A classroom car rolls on four of these. They should look like road wheels and cost very little. Datum: the end of the axle, distances inboard.

- Axle: plain steel rod, 1.985 to 2.035 mm, its ends chamfered 0.3 mm, with its centre 20 mm above the floor. The wheel is pressed on, and the rod's end must set its position.
- A belt pulley, 15 mm across, has its outer face at 18.1 mm. The wheel has to push it home and keep it there; its rim must stay clear of the belt.
- Outboard of the axle's end there are 10 mm of room.
- Load: 12 N, with a child's hand on the car. Torque: 6.9 mN·m from the motor, 17 mN·m by hand.
- Smooth indoor floors.
- 200,000 a year.

Cost asks for one piece, so tread, spoked face and hub are a single PP moulding with a straight pull. It grips less than a rubber tyre would. The wheel is 40 mm across and 17.3 mm wide: a cup with 1.2 mm walls, open inboard and stiffened by six ribs.

The tread is widest at one ring, where the mould parts. Blocks lie on one side of it; a ribbed band and 18 lugs lie on the other, and all of them draw freely.

The hub reaches 5.1 mm out of the cup to meet the pulley. Its bore is blind. The rod passes a 2.05 mm guide, grips in a 1.91 mm land 3 mm long and stops on a shoulder. The land is held within ±0.032 mm, and the loosest fit sets its size. Behind the rod's chamfer, that fit holds about 16.6 MPa × 17 mm² × 0.15 × 1 mm = 42 mN·m when new. PP relaxes, and at half its grip the loosest still holds 21, which is enough for the motor's 6.9 and for the hand's 17. A 1.94 mm land would hold only 6.4 by then, and a 1.92 mm land 16. The tightest fit stretches the bore by 8%, where PP yields but doesn't crack.

The shoulder sets the wheel's position. The rod's end is 1.4 mm across inside its chamfer and the core hole beyond is 0.8 mm, so 1.0 mm² bears; it takes about 30 N on top of the grip before it yields. The press therefore stops at the jump in force, not at a set force. A 1.3 mm core hole would leave only 0.2 mm², which yields at about 6 N, and the rod could sink in by up to 0.3 mm.

The model, in CadQuery:

```python
"""Wheel. z runs outward from the cup's open rim to the face; the axle's end lies at z = 13, and inboard is toward -z."""

import cadquery as cq
from math import cos, radians, tan

LEAD_IN = 0.3
AXLE_L = 80
SLIP_BORE, PRESS_BORE = 2.05, 1.91  # the land still grips the thinnest rod once the PP has relaxed
WHEEL_R, WHEEL_W = 20, 17.3
WHEEL_WALL, WHEEL_DRAFT = 1.2, 1
WHEEL_SLOPE = tan(radians(WHEEL_DRAFT))
CARCASS_R, CARCASS_TOP, CARCASS_ROUND = 19.4, 15.1, 3.6
WHEEL_PARTING = 5.8  # where the inner blocks meet the ribbed band
BAND_W = 3.8
BAND_GROOVES, GROOVE_DEPTH = 108, 0.15
LUGS, LUG_W, BLOCK_W = 18, 2.8, 3
BLOCK_RIM_R = 19.6  # the inner blocks fade toward the rim
LUG_SHOULDER = [(19.65, 14.4), (19.2, 16.3), (17.6, 17), (14.8, 15.8)]  # radius, z
BEAD_R, BEAD_TOP, RING_R, RING_TOP, BEAD_ROUND = 14.4, 16, 13.95, 16.6, 0.2  # two steps round the face
FACE_R, FACE_T = 13.4, 1.6
SPOKES, SPOKE_W = 6, 2.8
WINDOW_IN, WINDOW_OUT, WINDOW_ROUND = 5.8, 11.7, 0.8
STUD_CIRCLE_R, STUD_D = 4.1, 1.4
HEX_OUT, HEX_IN, FACE_RELIEF = 2.5, 1.8, 0.4
HUB_D = 5  # the hub reaches in to the pulley
BORE_END, BORE_GRIP, BORE_GUIDE = 13, 3, 5  # the axle stops on a shoulder
BORE_MOUTH_D, BORE_CORE_D = 3, 0.8  # ahead of the guide and beyond the shoulder, on which the rod's 1.4 mm end must bear
WHEEL_RIB_T, WHEEL_RIB_START = 0.9, 3
PULLEY_W = 3.8
BELT_X = 20  # one belt on each side, this far from the car's middle
WHEEL_X = AXLE_L / 2 - BORE_END
HUB_START = BELT_X + PULLEY_W / 2 - WHEEL_X


def rounded(corners):
    """A face from corners (x, y) or (x, y, radius)."""
    points = [c[:2] for c in corners]
    face = cq.Sketch().polygon(points + points[:1])
    for x, y, radius in (c for c in corners if len(c) == 3):
        face = face.vertices(cq.NearestToPointSelector((x, y, 0))).fillet(radius).reset()
    return face


def drafted(width, length, x, z0, z1):
    """A block that stands on z0 and narrows toward z1 by the mould's draft."""
    return cq.Workplane("XY", origin=(x, 0, z0)).rect(width, length).extrude(z1 - z0, taper=WHEEL_DRAFT)


def turned(corners):
    """A solid of revolution about z from corners (radius, z) or (radius, z, rounding)."""
    return cq.Workplane("XZ").placeSketch(rounded(corners)).revolve(360, (0, 0, 0), (0, 1, 0))


def around(body, count, start=0):
    """Copies of a body, evenly spaced about z."""
    return cq.Workplane("XY").polarArray(0, start, 360, count).eachpoint(lambda loc: body.val().moved(loc))


def tread_block(profile, width, z0, z1):
    """One lug or block on +x: a slice of the turned profile."""
    return turned(profile).intersect(drafted(WHEEL_R, width, WHEEL_R, z0, z1))


def wheel_room():
    """The hollow of the cup, which opens toward z = 0."""
    r, top = CARCASS_R - WHEEL_WALL, CARCASS_TOP - WHEEL_WALL
    return turned([(0, 0), (r, 0), (r - top * WHEEL_SLOPE, top, CARCASS_ROUND - WHEEL_WALL), (FACE_R, top),
                   (FACE_R - WHEEL_WALL, WHEEL_W - FACE_T), (0, WHEEL_W - FACE_T)])


def make_wheel():
    """One moulding: cup, three bands of tread, spoked face, ribs and blind hub. A spoke lies on +x."""
    band_top, ceiling, sunk = WHEEL_PARTING + BAND_W, WHEEL_W - FACE_T, CARCASS_R - WHEEL_WALL / 2
    band_r = WHEEL_R - BAND_W * WHEEL_SLOPE
    face_centre = (0, 0, WHEEL_W)
    lug = tread_block([(BEAD_R - 0.5, band_top), (band_r - GROOVE_DEPTH - 0.03, band_top), *LUG_SHOULDER,
                       (BEAD_R - 0.5, LUG_SHOULDER[-1][1])], LUG_W, band_top, WHEEL_W)
    block = tread_block([(sunk, 0), (BLOCK_RIM_R, 0), (WHEEL_R, WHEEL_PARTING), (sunk, WHEEL_PARTING)],
                        BLOCK_W, WHEEL_PARTING, 0)

    # a vee that leans with the band's draft
    groove = (
        cq.Workplane(cq.Plane((WHEEL_R, 0, WHEEL_PARTING - 0.05), (1, 0, WHEEL_SLOPE), (-WHEEL_SLOPE, 0, 1)))
        .polyline([(-GROOVE_DEPTH, 0), (GROOVE_DEPTH, -2 * GROOVE_DEPTH), (GROOVE_DEPTH, 2 * GROOVE_DEPTH)])
        .close()
        .extrude(BAND_W + 0.1)
    )
    band = turned([(sunk, WHEEL_PARTING), (WHEEL_R, WHEEL_PARTING), (band_r, band_top), (sunk, band_top)])
    band = band.cut(around(groove, BAND_GROOVES, 180 / BAND_GROOVES))

    rib = drafted(2 * WHEEL_R, WHEEL_RIB_T + 2 * (WHEEL_W - WHEEL_RIB_START) * WHEEL_SLOPE, 0, WHEEL_W, WHEEL_RIB_START)
    hollow = wheel_room().cut(around(rib, SPOKES // 2))

    spoke = cq.Workplane("XY", origin=face_centre).rect(2 * FACE_R, SPOKE_W).extrude(-FACE_T)
    windows = (
        cq.Workplane("XY", origin=face_centre)
        .circle(WINDOW_OUT)
        .polygon(SPOKES, 2 * WINDOW_IN / cos(radians(180 / SPOKES)))
        .extrude(-FACE_T)
        .cut(around(spoke, SPOKES // 2))
        .edges("|Z")
        .fillet(WINDOW_ROUND)
    )

    # mock studs and hub nut
    nut = (
        cq.Workplane("XY", origin=face_centre)
        .polygon(6, 2 * HEX_OUT)
        .polygon(6, 2 * HEX_IN)
        .extrude(-FACE_RELIEF)
    )
    studs = (
        cq.Workplane("XY", origin=face_centre)
        .polarArray(STUD_CIRCLE_R, 180 / SPOKES, 360, SPOKES)
        .circle(STUD_D / 2)
        .extrude(-FACE_RELIEF)
    )

    hub = (
        cq.Workplane("XY", origin=(0, 0, HUB_START))
        .circle(HUB_D / 2)
        .extrude(ceiling - HUB_START, taper=-WHEEL_DRAFT)
    )
    mouth, slip, land, core = BORE_MOUTH_D / 2, SLIP_BORE / 2, PRESS_BORE / 2, BORE_CORE_D / 2
    grip_z = BORE_END - BORE_GRIP
    guide_z = grip_z - BORE_GUIDE
    bore = turned([(0, HUB_START), (mouth + LEAD_IN, HUB_START), (mouth, HUB_START + LEAD_IN), (mouth - 0.1, guide_z - 1),
                   (slip, guide_z), (slip, grip_z - LEAD_IN), (land, grip_z), (land, BORE_END), (core, BORE_END),
                   (core - 0.05, ceiling), (0, ceiling)])

    carcass = turned([(0, 0), (CARCASS_R - WHEEL_PARTING * WHEEL_SLOPE, 0), (CARCASS_R, WHEEL_PARTING),
                      (CARCASS_R - (CARCASS_TOP - WHEEL_PARTING) * WHEEL_SLOPE, CARCASS_TOP, CARCASS_ROUND), (BEAD_R, CARCASS_TOP),
                      (BEAD_R - 0.05, BEAD_TOP, BEAD_ROUND), (RING_R, BEAD_TOP), (RING_R - 0.05, RING_TOP, BEAD_ROUND),
                      (FACE_R + 0.05, RING_TOP), (FACE_R, WHEEL_W), (0, WHEEL_W)])
    return (
        carcass.union(band)
        .union(around(lug, LUGS, 180 / LUGS))
        .union(around(block, LUGS))
        .cut(hollow)
        .union(hub)
        .cut(windows)
        .cut(nut)
        .cut(studs)
        .cut(bore)
    )


result = make_wheel()
```
